Job: take the elbow motor's torque into the elbow reducer of a welding robot. One per robot, 3,000 a year.

Measure from the motor's flange face. The motor shaft is 16 mm in diameter and 28 mm long, with a 5 x 5 x 16 key from 8 to 24 mm and an M5 thread in its end. The reducer has three gears of 51 teeth, module 0.8, 20° pressure angle, equally spaced with their axes 27.2 mm from yours. Their teeth lie from 46.5 to 52.5 mm. Beyond 53 mm there is a 22 mm bore with free depth.

A 28 x 40 x 7 lip seal sits from 11 to 18 mm and runs on your part; reducer grease is on its far side. The part goes in through that seal together with the motor. Peak torque is 6.3 N m, and speed reaches 4,440 rpm.

A centre distance of 27.2 mm with 51 teeth at module 0.8 leaves 17 teeth here. The gear is only 15.2 mm over its tips, smaller than the motor shaft, so it can't sit on the shaft and stands ahead of it on a stem.

At peak, 6.3 N m on a 6.8 mm pitch radius is 926 N, shared by three meshes. Each tooth root sees about 309 / (6 x 0.8 x 0.3) = 215 MPa, which calls for case-hardened 16MnCr5. The teeth run from 45 to 53 mm, a little past the mating gears at both ends.

The stem is 11.4 mm, just under the tooth root, so the hob runs out freely. With its 5.5 mm screw hole it sees 23 MPa in torsion. An M5 screw through the middle draws the gear onto the shaft.

The hub is 28 mm and ground as the seal's track. Its front end tapers to 25.3 mm to open the lip.

The model, in CadQuery:

```python
"""Elbow input gear."""

import math
import cadquery as cq

CLEARANCE = 5.5  # M5
BACKLASH = 0.08  # comes off the teeth of each gear ahead of a reducer
INPUT_SEAL = 28  # bore of the lip seal
SEAL_LEAD_IN = (25.3, 4)  # end and length of the taper that opens the lip
PINION_FROM, KEY, KEY_FROM, KEY_LENGTH, KEYWAY_DEPTH = 6, 5, 8, 16, 2.3  # DIN 6885 A 5 x 5 x 16
KEYWAY_END = KEY_FROM + KEY_LENGTH + 1

# levels count from the motor's face
shaft, shaft_length = 16, 28
module, count, start, end = 0.8, 17, 45, 53
stem = 11.4
tip = module * (count + 2)
hub = round(tip) + 4  # room for the hob to run out
hub_end = shaft_length + 4


def polar(radius, angle):
    return (radius * math.cos(math.radians(angle)), radius * math.sin(math.radians(angle)))


def gear_face(module, teeth, backlash):
    """The section of a 20 degree involute spur gear, one tooth pointing along x; the tips run a little past the blank."""
    pitch, pressure = module * teeth / 2, math.radians(20)
    base, root, tip = pitch * math.cos(pressure), pitch - 1.25 * module, pitch + 1.15 * module

    def half(radius):
        roll = math.acos(min(base / radius, 1))
        return math.degrees((math.pi * module / 2 - backlash) / (2 * pitch) + math.tan(pressure) - pressure - math.tan(roll) + roll)

    middle, step = (base + tip) / 2, 360 / teeth
    face = cq.Workplane("XY").moveTo(*polar(root, -half(root)))
    for k in range(teeth):
        at = k * step
        face = (
            face.lineTo(*polar(base, at - half(base)))
            .threePointArc(polar(middle, at - half(middle)), polar(tip, at - half(tip)))
            .threePointArc(polar(tip, at), polar(tip, at + half(tip)))
            .threePointArc(polar(middle, at + half(middle)), polar(base, at + half(base)))
            .lineTo(*polar(root, at + half(root)))
            .threePointArc(polar(root, at + step / 2), polar(root, at + step - half(root)))
        )
    return face.close()


# (radius, level), with the outside corners broken
outside = [
    (INPUT_SEAL / 2 - 0.4, PINION_FROM),
    (INPUT_SEAL / 2, PINION_FROM + 0.4),
    (INPUT_SEAL / 2, shaft_length - SEAL_LEAD_IN[1]),
    (SEAL_LEAD_IN[0] / 2, shaft_length),
    (hub / 2, shaft_length),
    (hub / 2, hub_end - 0.4),
    (hub / 2 - 0.4, hub_end),
    (stem / 2, hub_end),
    (stem / 2, start),
    (tip / 2 - 0.4, start),
    (tip / 2, start + 0.4),
    (tip / 2, end - 0.4),
    (tip / 2 - 0.4, end),
]
inside = [
    (shaft / 2 + 0.3, PINION_FROM),
    (shaft / 2, PINION_FROM + 0.3),
    (shaft / 2, shaft_length),
    (CLEARANCE / 2, shaft_length),
    (CLEARANCE / 2, end),
]

gear = cq.Workplane("XZ").polyline(outside + inside[::-1]).close().revolve(360, (0, 0, 0), (0, 1, 0))

keyway = (
    cq.Workplane("XY", origin=(0, 0, PINION_FROM))
    .box(shaft / 2 + KEYWAY_DEPTH, KEY, KEYWAY_END - PINION_FROM, centered=(False, True, False))
)

gaps = (
    cq.Workplane("XY")
    .circle(tip / 2 + 1)
    .extrude(end - start)
    .cut(gear_face(module, count, BACKLASH).extrude(end - start))
    .translate((0, 0, start))
)

result = gear.cut(keyway).cut(gaps)
```
